- Closes a window in the brow of a camera face, and gives access to a memory card and a reset switch.
- Datum: the face's tilt axis at its middle; x left, y up, z forward, mm.
- Face shell: ball, radius 36.5 outside, 35 inside. Window 19.4 x 8.8 in x and z, corners 2.5, centred at z 17.
- Card: 11 x 1, centred at x 0.6, z 16.6. Its edge rests at y 29.5; a push past that releases it and it springs up about 4.
- Circuit board below: top edge y 28.5, from z 17.5 to 18.5 and x -8.8 to 8.8; from there its corners slope to x ±15.2 at y 23.
- Reset switch: top at y 26.95, x -7.3, z 19.2; pressed with a pen's tip, not by accident.
- A fingertip pushes with some 10 N. Hair and dust outside.
- Put in from behind, before the board. 50,000 a year.

A fingernail has to reach a card 3 mm below the surface, and a pen has to bend a key, so the cover is soft: moulded TPE. It is 0.2 larger than the window all round and holds by its own squeeze. A flange 1 mm thick behind the shell stops it being pulled out.

An oval scoop, 11.8 long at the surface, dips to y 29.3. That bares the card's edge by 0.2, and a nail can push it on until it releases. The slot in its floor is 11.6 x 1.5, loose enough for the card to spring through.

A soft plug would give way under 10 N, so a foot reaches down to the board's edge, 9.2 mm wide there, and takes the push.

The reset key is a strip between two short slots, thinned to 0.9 from behind. A pip under it ends 0.25 above the switch: a pen's tip closes that gap. That a fingertip does not is to be tested.

Open right through, the two slots beside the key, 5.6 x 0.8 each, would let hair and dust in to the switch. So a skin 0.3 thick closes them, moulded in one with the key. It lies at half the key's thickness, and leaves grooves 0.3 deep outside that show where to press. In a TPE of some 4 MPa the two skins add at most 0.6 N to the push that closes the pip's gap, which a pen's tip easily gives. The card's own slot still lets hair and dust in: empty, it is a hole of 11.6 x 1.5, and a card in it leaves gaps of 0.3, wide enough for hair. A soft lid, moulded in one with the cover and hinged at the end away from the key, must fill the scoop flush and snap in; a nail lifts it. It rests on the scoop's floor and is hollow by 0.5 over the card's edge, so that a push on it does not release the card. The model does not have this lid yet.

The part in build123d (millimetres):

```python
"""Card cover. Soft insert in the brow, 0.2 a side over its window, with the reset key and the card's slot. It sits on the camera board's edge, which takes a push."""

import math
from build123d import *

draft = 1
seam = 0.1
shut_off_angle = 3.5
face_r = 36.5
face_in_r = 35
flange_t = 1
card_cover_size, card_cover_z = (19.4, 8.8), 17
card_x = 0.6
card_z = 16.6
card_slot_size = (1.5, 11.6)
scoop_l, scoop_r, scoop_floor, scoop_z = 13, 4, 29.3, 17.2  # the oval that bares the card's edge
card_seat_w = 10
key_x, key_z, key_w, key_slot_size = -7.3, 17.9, 2.4, (5.6, 0.8)
key_t, pip_y, pip_z = 0.9, 27.2, (18.7, 19.7)  # the pip ends 0.25 over the reset switch
key_skin_t = 0.3  # keeps hair and dust out of the slots beside the key
board_t = 1
camera_board_z = 17.5
camera_board_outline = [(15.2, -15.5), (15.2, 23), (8.8, 28.5)]
camera_face_z = camera_board_z + board_t


def lean(length, angle=draft):
    return abs(length) * math.tan(math.radians(angle))


def block(x, y, z, angle=0):
    """A block between the limits x and y at z[0], whose sides lean in toward z[1]."""
    (x0, x1), (y0, y1), high = sorted(x), sorted(y), abs(z[1] - z[0])
    wide, deep, inset = x1 - x0, y1 - y0, lean(high, angle)
    plane = Plane((x0, y1, z[0]), (1, 0, 0), (0, -1, 0)) if z[1] > z[0] else Plane((x0, y0, z[0]), (1, 0, 0), (0, 1, 0))
    return Solid.make_wedge(wide, high, deep, inset, inset, wide - inset, deep - inset, plane)


def ball(r, centre=(0, 0, 0)):
    return Solid.make_sphere(r, Plane(centre, (0, 0, -1), (1, 0, 0)))


def both_ends(*corners):
    """The corners, and their mirror images back along the other side."""
    return [*corners, *((-c[0], *c[1:]) for c in corners[::-1])]


LEFT = (1, 0, 0)


def card_window(grow=0):
    """The card cover's outline, drawn up through the brow."""
    with BuildPart() as window:
        with BuildSketch(Plane.ZX.offset(20)):
            with Locations((card_cover_z, 0)):
                RectangleRounded(card_cover_size[1] + 2 * grow, card_cover_size[0] + 2 * grow, 2.5 + grow)
        extrude(amount=20)
    return window.solid()


def key_recess():
    """Thins the reset key from behind, so that a pen's tip bends it."""
    half = (key_slot_size[0] - key_slot_size[1]) / 2
    recess = block((key_x - key_w / 2 - 0.2, key_x + key_w / 2 + 0.2), (-key_z - half, half - key_z), (26, 34), shut_off_angle)
    return recess.rotate(Axis.X, -90) & ball(face_r - 0.2 - key_t)


def key_skin():
    """Closes the slots beside the reset key at half its thickness, so that they still show as grooves."""
    half_x, half_z = (key_w + key_slot_size[1]) / 2 + 0.1, key_slot_size[0] / 2 + 0.1
    middle = face_r - 0.2 - key_t / 2
    skin = block((key_x - half_x, key_x + half_x), (26, 40), (key_z - half_z, key_z + half_z))
    return (skin & ball(middle + key_skin_t / 2)) - ball(middle - key_skin_t / 2)


def card_scoop():
    """Dips past the latched card's edge, so that a fingernail trips it; thrown out, the card stands 4 over the scoop's floor."""
    with BuildPart() as scoop:
        with BuildSketch(Plane((card_x, scoop_floor + scoop_r, scoop_z))):
            Ellipse(scoop_l / 2, scoop_r)
            Rectangle(scoop_l, scoop_r, align=(Align.CENTER, Align.MIN), mode=Mode.INTERSECT)
        revolve(axis=Axis((card_x, scoop_floor + scoop_r, scoop_z), LEFT))
    return scoop.solid()


def camera_board_way():
    """The room that the camera board sweeps as it goes in."""
    return Solid.extrude(Face(Wire.make_polygon(both_ends(*camera_board_outline))), (0, 0, camera_face_z + seam))


with BuildPart() as cover:
    add((card_window(0.2) & ball(face_r - 0.2)) - ball(face_in_r - flange_t))
    add((card_window(0.9) & ball(face_in_r)) - ball(face_in_r - flange_t))
    seat = block((card_x - card_seat_w / 2, card_x + card_seat_w / 2), (-camera_face_z - 1.2, scoop_r + 0.9 - scoop_z), (face_r, camera_board_outline[-1][1]), 3)
    add(seat.rotate(Axis.X, -90) & ball(face_in_r))
    with BuildSketch(Plane.ZX.offset(20)):
        with Locations((card_z, card_x)):
            RectangleRounded(*card_slot_size, 0.5)
        with GridLocations(0, key_w, 1, 2):
            with Locations((key_z, key_x)):
                SlotOverall(*key_slot_size)
    extrude(amount=20, mode=Mode.SUBTRACT)
    add([card_scoop(), key_recess(), camera_board_way()], mode=Mode.SUBTRACT)
    add(block((key_x - 0.6, key_x + 0.6), (pip_y, 40), pip_z) & ball(face_r - key_t))
    add(key_skin())

result = cover.part
```
